An ice ball is dropped into the vertical barrel of an air gun and must wait there until the shot. Design the part that holds it.

- Ball: 25 mm, 7.5 g. Its mass may be 5 % off, so its diameter runs from 24.6 to 25.4 mm. It comes straight from a freezer.
- Barrel: bore 25.8 mm. A groove 1.5 mm high and 36.8 mm in diameter is ready for the part; it can be reached only through the bore.
- Directly below the groove the bore widens to 29.8 mm for a length of 6 mm.
- At the shot, air drives the ball down through the part. It must let go without chipping the ice, get out of the way, and recover for the next ball.
- It is changed by hand, without tools.
- One a machine, 30 a year, and spares.

The ball weighs only 0.07 N, so holding it is easy; letting go gently is the real task. A flat ring of soft silicone does both, and it stays supple against a frozen ball.

Its hole is 23.25 mm, 0.93 of the ball's diameter. Even the smallest ball, 24.6 mm, then rests on 0.7 mm of lip all round.

The outside is 36.8 mm and the thickness 1.5 mm, which fill the groove. Below the ring, support ends at 29.8 mm, so 3.3 mm of lip hangs free. At the shot it folds down into the widened bore. There it has 2 mm of depth for its 1.5 mm thickness, and lies clear of the ball's path.

The ring is folded by hand to pass the bore and springs open in the groove. It is laser-cut from sheet: at this number a mould would never pay.

The part in CadQuery (millimetres):

```python
"""Ball retainer 25."""

import cadquery as cq

BORE_RATIO, BORE_PLAY, LIP_RATIO = 1.02, 0.3, 0.93
RETAINER_T = 1.5
RETAINER_RIM = 5.5


def barrel_bore(ball):
    return BORE_RATIO * ball + BORE_PLAY


ball = 25

result = (
    cq.Workplane("XY")
    .circle(barrel_bore(ball) / 2 + RETAINER_RIM)
    .circle(LIP_RATIO * ball / 2)
    .extrude(RETAINER_T)
)
```
